- 200,000 a year, for the flywheel drive of a push-along toy.
- The part takes drive from the last gear wheel and passes it to a flywheel by friction, slipping at about 3.2 N mm either way. It also keeps the flywheel centred at 7,400 rpm.
- Datum: a shoulder on the steel shaft, plus toward the flywheel (mm). The shaft is 1.5 across on the minus side and 2 on the plus side. The part turns with it.
- Gear wheel: 24 teeth, module 0.5, 20 degrees, profile shift −0.35, shaft 8 away, from −2.6 to −0.6.
- Bearing face at −3.3.
- Wall from −0.3 to +0.7, with a 6 mm hole round the shaft.
- Flywheel bush: nylon, with a conical bore of 20 degrees to the axis, 6.65 across at +1.4 and narrowing to 4.0 at +5.1. A spring presses it toward the wall with 1.6 N.
- Gear teeth and shaft bearings greased, cone and bush dry; indoor use.

Drive and friction seat belong on one piece, so that nothing between them can run out of true. I mould it in acetal, which makes good small gear teeth and slips smoothly against nylon.

The 8 mm shaft distance and the 24-tooth wheel give eight teeth, a 3:1 step. They are shifted outward by 0.35 module, which thickens their roots. They are 3.1 mm long and cover the wheel with half a millimetre to spare at each end. At slip a tooth carries 3.2 / 2 = 1.6 N.

A 5.4 mm collar passes through the wall's hole. Beyond the wall the cone starts at 6.8 mm and narrows at 20 degrees. With a dry friction of 0.25 and a mean radius of 2.7 mm, 1.6 N gives 3.2 N mm. Grease could bring the friction down to 0.1 and the slip to 1.3 N mm, so the gears' grease must be kept off the cone.

The bore is stepped, 1.46 and 1.95 mm, for a press fit. Its step stops on the shaft's shoulder, which sets the part's place without a gauge.

CAD program (CadQuery, mm):

```python
"""Flywheel pinion. The pinion and the clutch's cone; the step in its bore is pressed up to the shaft's shoulder.

Z runs along the shaft, plus toward the flywheel. The shoulder, which is the brief's datum, lies at Z = -11.3.
"""

from math import acos, cos, hypot, pi, radians, sin, tan
import cadquery as cq

DRAFT = 1
STRETCH = 0.025
MODULE, PRESSURE_ANGLE, BACKLASH = 0.5, 20, 0.05
SHIFT, WHEEL_ADDENDUM, PINION_ADDENDUM, TIP_CLEARANCE, ROOT_RADIUS = 0.35, 1, 0.85, 0.2, 0.38  # in modules
STAGES = [(30, 10), (30, 10), (24, 8)]
GEAR_SHAFT_D = 1.5
PARTITION_X = -11.6
DISC_X = -9.1
CONE_D, CONE_ANGLE, CONE_FROM, CONE_TO = 6.8, 20, DISC_X - 1, DISC_X + 2.5
FLYWHEEL_PINION_X, FLYWHEEL_SHOULDER_X = PARTITION_X - 2.8, PARTITION_X + 0.3
FLYWHEEL_SHAFT_D = 2


def tight(d, stretch=STRETCH):
    """The bore that is pressed on a shaft of diameter d."""
    return round(d * (1 - stretch), 2)


def pinion_teeth(teeth, z0, z1):
    """Involute teeth with rounded roots and one on +X. Pinions are shifted outward and topped."""
    pressure, pitch = radians(PRESSURE_ANGLE), MODULE * teeth / 2
    base = pitch * cos(pressure)
    tip = pitch + MODULE * (PINION_ADDENDUM + SHIFT)
    root = pitch - MODULE * (WHEEL_ADDENDUM + TIP_CLEARANCE - SHIFT)
    middle = (base + tip) / 2
    involute = lambda angle: tan(angle) - angle

    def flank(radius, way, tooth):
        half = (pi / 2 + 2 * SHIFT * tan(pressure) - BACKLASH / MODULE) / teeth + involute(pressure) - involute(acos(min(base / radius, 1)))
        angle = way * half + tooth * 2 * pi / teeth
        return radius * cos(angle), radius * sin(angle)

    outline = cq.Workplane("XY", origin=(0, 0, z0)).moveTo(*flank(root, -1, 0))
    for k in range(teeth):
        if k:
            outline = outline.lineTo(*flank(root, -1, k))
        outline = (
            outline.lineTo(*flank(base, -1, k))
            .threePointArc(flank(middle, -1, k), flank(tip, -1, k))
            .lineTo(*flank(tip, 1, k))
            .threePointArc(flank(middle, 1, k), flank(base, 1, k))
            .lineTo(*flank(root, 1, k))
        )
    return (
        outline.close()
        .extrude(z1 - z0)
        .edges("|Z")
        .filter(lambda e: hypot(e.Center().x, e.Center().y) < root + 0.01)
        .fillet(MODULE * ROOT_RADIUS)
    )


def turned(points):
    """The solid of revolution about Z with the given (radius, z) profile."""
    return cq.Workplane("XZ").polyline(points).close().revolve(360, (0, 0), (0, 1))


clutch_cone = turned([
    (0, FLYWHEEL_SHOULDER_X),
    (5.4 / 2 - (CONE_FROM - FLYWHEEL_SHOULDER_X) * tan(radians(DRAFT)), FLYWHEEL_SHOULDER_X),
    (5.4 / 2, CONE_FROM),
    (CONE_D / 2, CONE_FROM),
    (CONE_D / 2 - (CONE_TO - CONE_FROM) * tan(radians(CONE_ANGLE)), CONE_TO),
    (0, CONE_TO),
])

lead = 0.3
gear_bore, flywheel_bore = tight(GEAR_SHAFT_D) / 2, tight(FLYWHEEL_SHAFT_D) / 2
bore = turned([
    (0, FLYWHEEL_PINION_X),
    (gear_bore, FLYWHEEL_PINION_X),
    (gear_bore, FLYWHEEL_SHOULDER_X),
    (flywheel_bore, FLYWHEEL_SHOULDER_X),
    (flywheel_bore, CONE_TO - lead),
    (flywheel_bore + lead, CONE_TO),
    (0, CONE_TO),
])

pinion = pinion_teeth(STAGES[2][1], FLYWHEEL_PINION_X, FLYWHEEL_SHOULDER_X).union(clutch_cone).cut(bore)

result = pinion
```
